A spraying robot carries its wet parts on the same 3 mm shelf as its electronics. Keep leaks away from the electronics and lead them to the floor.

Datum: pump's middle, shelf top; X to the rear, Y inward.
- Pump: 150 x 70 x 65, ports to Y 46, M4 holes at X ±50.
- Valve: 40 x 30 x 60 at (−30, 130), M4 holes at ±(12, 8) from its middle.
- Regulator: 34 x 30 x 70 at (42, 130), M4 holes at ±(10, 8).
- All screws come up through the shelf.
- Two tank hoses, 8 and 6 mm, come down side by side at (20, 90) from spigots 133 up.
- A 6 mm spray hose and a 5 mm cable leave toward −X.
- Electronics begin at X −130 and Y 182. The shelf ends at X 102, where a drain hose can hang.

Fitters reach in from −Y only. The liquid is dilute pesticide. 20 a year.

One box round all three units also catches leaks from the hose joints between them. It measures 190 x 208 x 100 mm with 3 mm walls, and is closed toward the electronics. Of its sides only −Y is open, 170 mm wide, so the 150 mm pump passes.

A 15 mm sill crosses that opening. If the drain blocks, the floor, with its screw holes sealed, holds 184 × 202 × 15 mm less the units' feet, or about 0.4 litre, before it spills, and then away from the electronics. The 70 mm regulator still lifts over the sill under the roof.

The drain's 8 mm bore lies level with the floor, so only a film stays, and its spigot ends just past the shelf. The spigot is 12 mm thick and lies 1 mm above the shelf, so over a plain shelf edge a hose would grip only its last 4 mm. The shelf's designer is therefore asked for a notch in the rear edge under the spigot, at Y 100, 24 mm wide and 10 mm deep, which frees all 14 mm. Both tank hoses share a 40 mm hole in the roof. Spray hose and cable leave through close holes above the sill.

The units' own M4 screws clamp the floor to the shelf. Their six 4.5 mm holes lie below the sill: left bare, they would let liquid creep under the units' feet and past the screws onto the shelf, and the floor wouldn't hold its 0.4 litre. So each hole gets a 3 mm bead of sealant round it, under the foot, before the unit is screwed down; a unit that is changed needs fresh beads. At 20 a year, sintered PA12 makes box, sill and spigot in one piece without a mould; paint seals its pores.

CAD program (build123d, mm):

```python
"""Splash box. X and Y count from the robot's middle, so the pump's middle is at (470, -200); z = 0 is the shelf's top."""

from build123d import *

CLEAR = {2.5: 2.9, 3: 3.4, 4: 4.5, 5: 5.5, 6: 6.6, 8: 9, 10: 11}  # ISO 273 medium
X = Vector(1, 0, 0)


def facing(point, way, x=None):
    """A place whose Z points that way: out of the face, for a hole or a screw."""
    return Plane(point, x, way).location if x else Plane(point, z_dir=way).location


def rod(d, z0, z1, x=0, y=0):
    return Solid.make_cylinder(d / 2, z1 - z0, Plane((x, y, z0)))


def block(x0, x1, y0, y1, z0, z1, r=0, about=Axis.Z):
    solid = Solid.make_box(x1 - x0, y1 - y0, z1 - z0, Plane((x0, y0, z0)))
    return solid.fillet(r, solid.edges().filter_by(about)) if r else solid


def cut(*solids):
    add(list(solids), mode=Mode.SUBTRACT, clean=False)


TANK_AT = (490, -160)
CONTROLLER = (440, 500, 175)
CONTACTORS_X = (165, 240)  # for the front and the rear drive unit
GEAR = {  # shelf, places, size, tapped holes, screw
    "Arm controller": ("Controller shelf", [(-305, 15)], CONTROLLER, [(x, y) for x in (-180, 180) for y in (-190, 190)], 6),
    "Computer": ("Lower shelf", [(200, -160)], (280, 190, 95), [(x, y) for x in (-110, 110) for y in (-70, 70)], 4),
    "Safety controller": ("Lower shelf", [(90, 190)], (80, 100, 95), [(0, -35), (0, 35)], 4),
    "Contactor": ("Lower shelf", [(x, 190) for x in CONTACTORS_X], (55, 90, 85), [(0, -30), (0, 30)], 4),
    "Precharge relay": ("Lower shelf", [(x, 248) for x in CONTACTORS_X], (55, 22, 70), [(-18, 0), (18, 0)], 4),
    "Mains interlock": ("Lower shelf", [(290, 190)], (22, 90, 70), [(0, -30), (0, 30)], 4),
    "Converter": ("Lower shelf", [(160, 40), (420, 40)], (215, 115, 50), [(-75, 0), (75, 0)], 4),
    "Localisation unit": ("Upper shelf", [(300, -190)], (120, 110, 22), [(-40, 0), (40, 0)], 4),
    "Battery charger": ("Lower shelf", [(470, 185)], (170, 100, 50), [(-55, 0), (55, 0)], 4),
    "Spray valve": ("Lower shelf", [(440, -70)], (40, 30, 60), [(-12, -8), (12, 8)], 4),
    "Pressure regulator": ("Lower shelf", [(512, -70)], (34, 30, 70), [(-10, -8), (10, 8)], 4),
    "Pump": ("Lower shelf", [(470, -200)], (150, 70, 62), [(-50, 0), (50, 0)], 4),
    "Shunt regulator": ("Upper shelf", [(70, 180)], (70, 150, 60), [(0, -60), (0, 60)], 4),
    "Arm contactor": ("Upper shelf", [(160, 140)], (55, 90, 85), [(0, -30), (0, 30)], 4),
    "Mains breaker": ("Upper shelf", [(162, 245)], (70, 80, 110), [(-22, 0), (22, 0)], 4),
    "Brake release": ("Upper shelf", [(240, 240)], (70, 80, 80), [(-22, 0), (22, 0)], 4),
    "Tank": ("Upper shelf", [TANK_AT], (135, 180, 185), [(x, y) for x in (-40, 40) for y in (-55, 55)], 6)}
TANK_OUTLET = (-8, 50)
TANK_WAY = (TANK_AT[0], TANK_AT[1] + TANK_OUTLET[1])
WET_GEAR, SPLASH_BOX, SPLASH_WALL, SPLASH_SILL, DRAIN = ("Spray valve", "Pressure regulator", "Pump"), (372, 562, -250, -42, 100), 3, 15, (-100, 14)  # x, y and height of the box round them; the drain's y and reach


def gear_screws(name):
    _, places, _, holes, _ = GEAR[name]
    return [(x + u, y + v) for x, y in places for u, v in holes]


(x0, x1, y0, y1, top), t = SPLASH_BOX, SPLASH_WALL
drain, valve_y = facing((x1 - t, DRAIN[0], t + 4), X), GEAR["Spray valve"][1][0][1]
with BuildPart() as box:
    add([block(x0, x1, y0, y1, 0, top, 6), drain * rod(12, 1, t + DRAIN[1])])  # the shelf needs a notch under the spigot, 24 wide and 10 deep, for the hose
    cut(block(x0 + t, x1 - t, y0 + t, y1 - t, t, top - t, 3), block(x0 + 10, x1 - 10, y0 - 1, y0 + 5, t + SPLASH_SILL, top - t))
    cut(drain * rod(8, -1, t + DRAIN[1]), rod(40, top - t, top, *TANK_WAY), *(rod(CLEAR[4], 0, t, *p) for unit in WET_GEAR for p in gear_screws(unit)))  # a 3 mm bead of sealant goes round each screw hole, under the unit's foot
    cut(*(facing((x0, valve_y + y, z), X) * rod(d, -1, t + 1) for y, z, d in ((0, 30, 6.4), (-25, 80, 5.4))))

result = box.part
```
